This body carries a solar toy insect's 30 x 18 mm panel, 2.5 mm thick in the middle and domed, so that its top falls to 1.15 mm at the front and rear edges over the last 4.5 mm, and must keep its rear edge down; from the middle of the panel's underside, x forward and z up, a 6 mm motor, stuck to the panel by a foam pad 4 mm wide and 0.5 mm thick, squeezed to 0.35 mm over the motor, that runs from x -8.5 to 11.5, lies along x from -9 to 1 at z -3.35, and its weight whirls at radius 2.35 mm back to x -12.05. Six 0.6 mm wire legs have upright roots at x 10.3, 5.2 and 0.1, y ±4, bent at z -5.1 into thighs heading 27°, 145° and 159° outward from forward, each bringing up to 13 N mm or a 70 N pull, while the head joins at x 15.2 with a tongue 2.6 mm wide, between z -5.5 and -3, reaching back to x 5.8. Leads run to solder joints 0.9 mm high at x 13.4, y ±7.3; we need 300,000 a year, from tools without slides.

At 300,000 a year I injection mould it in ABS, parted at the panel's seat. The flanks narrow downward from there, so the belly leaves the mould freely.

A 6.2 mm cradle centres the motor over about 1 mm of wall, and runs on to x 3.9 so that motor and panel can slide back under a tail lip. The lip overlaps the panel by 1.8 mm. Its underside is formed through the open tail, where the weight also turns.

Each leg gets a boss, 3.1 mm across at the panel's seat and drafted below it, with a 0.75 mm hole. Three crush ribs on a 0.55 mm circle grip the wire, and a 0.66 mm notch stops the thigh from turning. Over their 3.3 mm, the ribs and the glue that runs down from the panel's seat hold an estimated 45 to 80 N. With these alone a leg could come out 25 N short of the 70 N pull, as a loose sharp wire. A 6 mm grip would hold 45 x 6 / 3.3 = 82 N, but puts the bends 2.7 mm below their given z -5.1. So once the seat's glue has set, the toy is turned over, and the notch and the funnel round each bend are filled flush with light-cured acrylic, as syringe needles are fixed in their hubs. The bend can't leave without shearing this plug off about 7 mm² of boss wall. At a cautious 5 N/mm² that takes 7 x 5 = 35 N more, and the low estimate rises to 45 + 35 = 80 N.

Three chest windows let steel form the straps that hold the tongue down, with 0.12 mm of play. Hollow shoulders hide the leads, and their rims are notched 0.4 mm clear of the joints.

CAD program (CadQuery, mm):

```python
"""Body."""

import cadquery as cq
from math import cos, radians, sin, tan

DRAFT, SHUT_OFF = 1, 3  # of walls, and of faces where the mould's halves slide shut on each other
SIDES = (1, -1)  # left, right
PANEL_L = 30
PANEL_W = 18
SOLDER_X = 13.4
SOLDER_Y = 7.3
PAD_SET = 0.35
SEAT = PANEL_L / 2 + 0.2  # head and tail stand this far from the panel's middle
DECK = 0  # the body's top, on which the board is glued; the lip stands 0.4 clear of the panel's domed resin, whose height scatters
TAIL_ROWS = [(-20.4, 0.3, -0.5, DECK, 0.15), (-20.2, 0.85, -1, DECK, 0.55), (-19.6, 1.55, -1.85, DECK, 1.05),
             (-18.5, 2.3, -2.9, DECK, 1.7), (-17, 3.05, -4.1, DECK, 2.4), (-SEAT, 3.7, -5.25, DECK, 3.05)]
ABDOMEN_ROWS = [(*row, DECK, DECK) for row in (TAIL_ROWS[-1][:3], (-13, 4.2, -6.5), (-10.5, 4.65, -7.2), (-7, 4.9, -7.35), (-3, 4.9, -7.35),
                                               (0.5, 4.9, -7.35))]
CHEST_ROWS = [(*row, DECK, DECK) for row in ((2.1, 4.9, -8.4), (9, 4.85, -8.2), (15.4, 4.8, -7.85))]
WAIST_ROWS = [ABDOMEN_ROWS[-1], CHEST_ROWS[0]]  # a straight slope between two creases
LEAN = 0.96  # draws a section's flanks in from its widest line, for draft
BELOW = 10  # reach of the cuts that open the belly
SEAM_R = 0.15
CAGE_END, RIM_FRONT, RIM_REAR, RIM_R = -10.4, -2.8, -1.5, 0.3  # end of the motor cage, and the tail's rims behind it
RIM_ROOT_R = 0.6
OPENING_FRONT, OPENING_REAR = 3.1, 2.35
HOOD_END, HOOD_FRONT, HOOD_REAR, HOOD_DRAFT = -19.2, 2.15, 0.75, 4  # the room under the tail's hood
DIMPLE_X, DIMPLE_Z, DIMPLE_SLOPE, DIMPLE_R = -17.6, 1.95, 24, 5  # a shallow round mark on the hood: its floor, and the radius of its hollow
LIP_W, LIP_L, LIP_Z, LIP_SLOPE, LIP_R = 4, 2, 1.65, 23, 0.3  # the tail's lip over the panel
SLOT_X, SLOT_L, SLOT_PITCH, SLOT_TOPS, KEEL_W = -8.2, 1.5, 3.15, (-4.2, -4.7, -5.2), 1.4  # abdomen slots, from the rear
WINDOWS, WINDOW_L, WINDOW_W, WINDOW_PITCH, WINDOW_Z = 3, 1.8, 3.2, 3, -8.2  # chest windows, at their mouths
WINDOW_X = 10.1
TROUGH_W, TROUGH_Z, TROUGH_R = 4.4, -1.8, 0.5  # way of the leads
WELL_W, WELL_Z, WELL_START, WELL_END = 5.2, -7.1, 2.2, 5.1  # room before the motor's cap, where the leads rise
SHOULDER_X, SHOULDER_Y, SHOULDER_Z, SHOULDER_R, SHOULDER_WALL = 12.75, 5.5, -0.45, 2.25, 0.95
SHOULDER_RIM = -0.75
RELIEF_D, RELIEF_Z, RELIEF_FLARE = 2.2, -1.3, 20  # a notch in each shoulder's rim, 0.4 clear of a hand-soldered joint
BOSS_D, BOSS_Y, BOSS_R, BOSS_BLEND = 3.1, 4, 0.35, 0.4  # leg bosses
NOTCH_W, NOTCH_MOUTH, NOTCH_THROAT = 0.66, 1.2, 0.9  # the notch at the thigh, and both ends of the funnel that leads the root in; glue fills both
LEG_HOLE, LEG_GRIP, RIBS, RIB_W, RIB_LEAD = 0.75, 0.55, 3, 0.25, 0.2  # the hole, the circle inside its ribs, their width and lead-in
TONGUE_W = 2.6
TONGUE_Z = -4.2
TONGUE_TOP = -3
TONGUE_PLAY = 0.12
WIRE_D, THIGH_Z = 0.6, -5.1  # a foot carries under 0.2 N at work; from about 1 N sideways its leg stays bent
BEND_R = 1.2
HIPS = {"front": (10.3, -6.2, 27), "middle": (5.2, -6.2, 145), "rear": (0.1, -5.8, 159)}  # x, end of the boss, heading
MOTOR_D = 6
MOTOR_X = -9
MOTOR_Z = -PAD_SET - MOTOR_D / 2
WEIGHT_R = 2.35
CRADLE_D, CRADLE_PLAY, CRADLE_END, WEIGHT_ROOM = 6.2, 0.2, 3.9, 0.45
SEAM = cq.Plane(origin=(SEAT, 0, 0), xDir=(0, 1, 0), normal=(cos(radians(DRAFT)), 0, -sin(radians(DRAFT))))  # between body and head
LIP = cq.Plane(origin=(-SEAT, 0, LIP_Z), xDir=(0, 1, 0),
               normal=(-sin(radians(LIP_SLOPE)), 0, cos(radians(LIP_SLOPE))))  # underside of hood and lip


def hull(rows):
    """A smooth solid along x through rows."""
    sections = []
    for x, half, low, waist, high in rows:
        section = cq.Workplane("YZ", origin=(x, 0, 0))
        for z, y in ((low, half), (high, -half)):
            if z != waist:
                pull = waist + (z - waist) * 4 / 3
                section = section.bezier([(y, waist), (LEAN * y, pull), (-LEAN * y, pull), (-y, waist)])
        sections.append(section.close().val())
    return cq.Workplane(obj=cq.Solid.makeLoft(sections))


def drafted_block(base, height, bottom, top):
    """A block that stands on the point base, with the length and width of its bottom and top."""
    return cq.Workplane("XY", origin=base).rect(*bottom).workplane(offset=height).rect(*top).loft(ruled=True)


def channel(x0, x1, width, floor, draft=DRAFT):
    """A round-bottomed pocket that opens toward the panel."""
    slope = tan(radians(draft))
    flank_y = width / 2 * cos(radians(draft))
    flank_z = floor + width / 2 * (1 - sin(radians(draft)))
    rim = flank_y + (1 - flank_z) * slope
    height = 3 - floor
    spread = 2 * height * slope
    ends = drafted_block(((x0 + x1) / 2, 0, floor - 1), height, (x1 - x0, 2 * width), (x1 - x0 + spread, 2 * width + spread))
    return (
        cq.Workplane("YZ", origin=(x0 - 1, 0, 0))
        .moveTo(-flank_y, flank_z)
        .threePointArc((0, floor), (flank_y, flank_z))
        .lineTo(rim, 1)
        .lineTo(-rim, 1)
        .close()
        .extrude(x1 - x0 + 2)
        .intersect(ends)
    )


def window_row(low, high, width):
    """Three posts in a row along the chest; their front and back lean as the mould's shut-offs do."""
    bottom, top = [(WINDOW_L - 2 * (z - WINDOW_Z) * tan(radians(SHUT_OFF)), width - (z - WINDOW_Z) * tan(radians(DRAFT)))
                   for z in (low, high)]
    posts = cq.Workplane("XY")
    for k in range(WINDOWS):
        x = WINDOW_X + (k - (WINDOWS - 1) / 2) * WINDOW_PITCH
        posts = posts.union(drafted_block((x, 0, low), high - low, bottom, top))
    return posts


def chest_windows():
    return window_row(-BELOW, TONGUE_TOP + TONGUE_PLAY, WINDOW_W)


def abdomen_slots():
    spread = 2 * BELOW * tan(radians(DRAFT / 2))
    slots = cq.Workplane("XY")
    for row, top in enumerate(SLOT_TOPS):
        for side in SIDES:
            base = (SLOT_X + row * SLOT_PITCH, side * (KEEL_W + MOTOR_D) / 2, top - BELOW)
            slots = slots.union(drafted_block(base, BELOW, (SLOT_L + spread, MOTOR_D + spread), (SLOT_L, MOTOR_D)))
    for side in SIDES:  # the front row keeps clear of the rear legs' bosses
        radius = BOSS_D / 2 + BOSS_BLEND / 4
        slots = slots.cut(cq.Solid.makeCone(radius - BELOW * tan(radians(DRAFT)), radius, BELOW,
                                            cq.Vector(HIPS["rear"][0], side * BOSS_Y, DECK - BELOW)))
    return slots


def tail_room():
    """The opening under the tail, and the room under its hood."""
    room = (
        cq.Workplane("XY", origin=(0, 0, RIM_FRONT))
        .polyline([(HOOD_END, -HOOD_REAR), (1 - SEAT, -HOOD_FRONT - 0.4), (1 - SEAT, HOOD_FRONT + 0.4), (HOOD_END, HOOD_REAR)])
        .close()
        .extrude(5, taper=HOOD_DRAFT)
        .cut(cq.Workplane(LIP).rect(2 * BELOW, 2 * BELOW).extrude(BELOW))
        .cut(cq.Workplane("YZ", origin=(-SEAT, 0, 0)).rect(BELOW, BELOW).extrude(2))
    )
    sections = []
    for z in (DECK, RIM_FRONT - 2 * RIM_ROOT_R):
        wider, front = (RIM_FRONT - z) * tan(radians(DRAFT)), CAGE_END + (RIM_FRONT - z) * tan(radians(SHUT_OFF))
        flare = (OPENING_FRONT - OPENING_REAR) * (front - CAGE_END) / (CAGE_END + SEAT)
        points = [(-SEAT, -OPENING_REAR - wider, z), (front, -OPENING_FRONT - flare - wider, z),
                  (front, OPENING_FRONT + flare + wider, z), (-SEAT, OPENING_REAR + wider, z)]
        sections.append(cq.Wire.makePolygon([cq.Vector(*point) for point in points], close=True))
    return room.union(cq.Solid.makeLoft(sections, True))


def shoulder_bar(radius):
    """Both shoulders: half a round bar with ball ends, across the chest."""
    diagonal = radius * cos(radians(45))
    return (
        cq.Workplane("XY", origin=(SHOULDER_X, 0, SHOULDER_Z))
        .moveTo(0, -SHOULDER_Y - radius)
        .threePointArc((diagonal, -SHOULDER_Y - diagonal), (radius, -SHOULDER_Y))
        .lineTo(radius, SHOULDER_Y)
        .threePointArc((diagonal, SHOULDER_Y + diagonal), (0, SHOULDER_Y + radius))
        .close()
        .revolve(180, (0, 0, 0), (0, 1, 0))
    )


def body_room():
    """All that is hollowed out of the body from the panel's side."""
    # Motor cradle: it centres the motor and with it the panel, and the last rib is their stop.
    # It runs on past the cap, for the motor slides back in it as the panel goes under the lip
    room = channel(MOTOR_X - CRADLE_PLAY, CRADLE_END, CRADLE_D, MOTOR_Z - MOTOR_D / 2)
    room = room.union(channel(CAGE_END - 1, MOTOR_X + 1, 2 * (WEIGHT_R + WEIGHT_ROOM), MOTOR_Z - WEIGHT_R - WEIGHT_ROOM))
    room = room.union(channel(WELL_START, WELL_END, WELL_W, WELL_Z))
    # Saddles for the head's tongue
    room = room.union(channel(WELL_END - 1, SEAT + 1, TONGUE_W + 2 * TONGUE_PLAY, TONGUE_Z - TONGUE_W / 2 - TONGUE_PLAY, SHUT_OFF))
    # A trough and the hollow shoulders cover the pad and the leads on their way to the panel's corners
    length, height = SHOULDER_X - WELL_END + 2, 1 - TROUGH_Z
    spread = height * tan(radians(DRAFT))
    floor = cq.Sketch().rect(length, TROUGH_W).vertices().fillet(TROUGH_R)
    mouth = cq.Sketch().rect(length + 2 * spread, TROUGH_W + 2 * spread).vertices().fillet(TROUGH_R + spread)
    room = room.union(
        cq.Workplane("XY", origin=(WELL_END - 1 + length / 2, 0, TROUGH_Z))
        .placeSketch(floor, mouth.moved(cq.Location(cq.Vector(0, 0, height))))
        .loft(ruled=True)
    )
    radius = SHOULDER_R - SHOULDER_WALL
    room = room.union(shoulder_bar(radius))
    room = room.union(
        cq.Workplane("XY", origin=(SHOULDER_X, 0, SHOULDER_Z))
        .slot2D(2 * SHOULDER_Y + 2 * radius, 2 * radius, 90)
        .extrude(1 - SHOULDER_Z)
    )
    # Room for the solder joints
    for side in SIDES:
        room = room.union(cq.Solid.makeCone(RELIEF_D / 2, RELIEF_D / 2 + (1 - RELIEF_Z) * tan(radians(RELIEF_FLARE)), 1 - RELIEF_Z,
                                            cq.Vector(SOLDER_X, side * SOLDER_Y, RELIEF_Z)))
    return room


def hip(name, side):
    """Where a leg's root and thigh meet, with x along the thigh."""
    x, _, heading = HIPS[name]
    return cq.Location(cq.Vector(x, side * BOSS_Y, THIGH_Z), cq.Vector(0, 0, 1), side * heading)


def leg_boss(end):
    cone = cq.Solid.makeCone(BOSS_D / 2 + (end - DECK) * tan(radians(DRAFT)), BOSS_D / 2, DECK - end, cq.Vector(0, 0, end))
    return cq.Workplane(obj=cone).edges("<Z").fillet(BOSS_R)


def root_hole():
    """From the hip's bend up through the deck, with its crush ribs."""
    start, depth = (0, 0, BEND_R), DECK - THIGH_Z - BEND_R
    ribs = (
        cq.Workplane("XY", origin=start)
        .polarArray(LEG_HOLE / 2, 180, 360, RIBS)
        .rect(LEG_HOLE / 2, RIB_W)
        .extrude(depth)
    )
    return (
        cq.Workplane("XY", origin=start)
        .circle(LEG_HOLE / 2)
        .extrude(depth)
        .cut(ribs)
        .union(cq.Workplane("XY", origin=start).circle(LEG_GRIP / 2).extrude(depth))
        .union(cq.Solid.makeCone(NOTCH_THROAT / 2, LEG_GRIP / 2 - 0.02, RIB_LEAD, cq.Vector(*start)))
    )


def leg_socket(end):
    """Hole for a leg's root, with its funnel, and the notch whose floor stops the thigh and whose sides keep it from turning."""
    bottom, r = end - THIGH_Z - 0.5, WIRE_D / 2
    bend = BEND_R - (BEND_R - r) * cos(radians(45))
    walls = (
        cq.Workplane("XY", origin=(0, 0, bottom))
        .rect(2 * BOSS_D, NOTCH_W - 2 * bottom * tan(radians(DRAFT)))
        .extrude(BEND_R - bottom + 1, taper=DRAFT)
    )
    return (
        cq.Workplane("XZ", origin=(0, NOTCH_W, 0))
        .moveTo(r, BEND_R)
        .lineTo(0, BEND_R)
        .lineTo(0, bottom)
        .lineTo(BOSS_D * 0.7, bottom)
        .lineTo(BOSS_D * 0.7, r)
        .lineTo(BEND_R, r)
        .threePointArc((bend, bend), (r, BEND_R))
        .close()
        .extrude(2 * NOTCH_W)
        .intersect(walls)
        .union(cq.Solid.makeCone(NOTCH_MOUTH / 2, NOTCH_THROAT / 2, BEND_R - bottom, cq.Vector(0, 0, bottom)))
        .union(root_hole())
    )


def make_body():
    body = hull(TAIL_ROWS)
    hood_face = body.faces(">X").val()
    for rows in (ABDOMEN_ROWS, WAIST_ROWS, CHEST_ROWS):
        body = body.union(hull(rows))
    body = body.cut(cq.Workplane(SEAM).rect(40, 40).extrude(5))
    body = body.faces(">X").edges().filter(lambda e: e.geomType() != "LINE").fillet(SEAM_R)
    # The belly ends at the motor cage; a shallow rim runs on to the tail
    step = (
        cq.Workplane("XZ", origin=(0, PANEL_W / 2, 0))
        .polyline([(CAGE_END, RIM_FRONT), (TAIL_ROWS[0][0] - 1, RIM_REAR), (TAIL_ROWS[0][0] - 1, -BELOW),
                   (CAGE_END + (BELOW + RIM_FRONT) * tan(radians(SHUT_OFF)), -BELOW)])
        .close()
        .extrude(PANEL_W)
        .edges(cq.selectors.NearestToPointSelector((CAGE_END, 0, RIM_FRONT)))
        .fillet(RIM_ROOT_R)
    )
    body = body.cut(step)
    rim = body.faces("%PLANE").faces(cq.selectors.NearestToPointSelector((-SEAT, 0, RIM_FRONT)))
    body = rim.edges().filter(lambda e: e.geomType() != "LINE").fillet(RIM_R)
    # The hood's crown runs on as a lip over the panel
    crown = hood_face.intersect(cq.Face.makePlane(LIP_W, LIP_W, cq.Vector(-SEAT, 0, LIP_Z + LIP_W / 2), cq.Vector(1, 0, 0))).Faces()[0]
    body = body.union(cq.Solid.extrudeLinear(crown, cq.Vector(LIP_L, 0, LIP_L * tan(radians(LIP_SLOPE)))))
    body = body.edges(">Z").fillet(LIP_R)
    dimple = (DIMPLE_X - DIMPLE_R * sin(radians(DIMPLE_SLOPE)), 0, DIMPLE_Z + DIMPLE_R * cos(radians(DIMPLE_SLOPE)))
    body = body.cut(cq.Workplane("XZ", origin=dimple).sphere(DIMPLE_R))
    body = body.cut(tail_room())
    # Leg bosses, blended into the flanks; then slots and shoulders
    reach = BOSS_D / 2 + BOSS_BLEND
    for x, end, _ in HIPS.values():
        for side in SIDES:
            y = side * BOSS_Y
            around = cq.selectors.BoxSelector((x - reach, y - reach, end - 1), (x + reach, y + reach, DECK + 1), boundingbox=True)
            body = (
                body.union(leg_boss(end).translate((x, y, 0)))
                .edges(around)
                .filter(lambda e: e.geomType() not in ("LINE", "CIRCLE") and e.Center().z < DECK - BOSS_BLEND)
                .fillet(BOSS_BLEND)
            )
    body = body.cut(abdomen_slots())
    above_rim = cq.Workplane("XY", origin=(SHOULDER_X, 0, SHOULDER_RIM)).rect(10, 20).extrude(2)
    body = body.union(shoulder_bar(SHOULDER_R).cut(above_rim))
    body = body.cut(body_room())
    # Straps over the windows hold the head's tongue down in its saddles
    body = body.union(window_row(TONGUE_TOP + TONGUE_PLAY, TROUGH_Z, WINDOW_W + 1))
    body = body.cut(chest_windows())
    for name, (_, end, _) in HIPS.items():
        socket = leg_socket(end).val()
        for side in SIDES:
            body = body.cut(cq.Workplane(obj=socket.moved(hip(name, side))))
    return body


result = make_body()
```
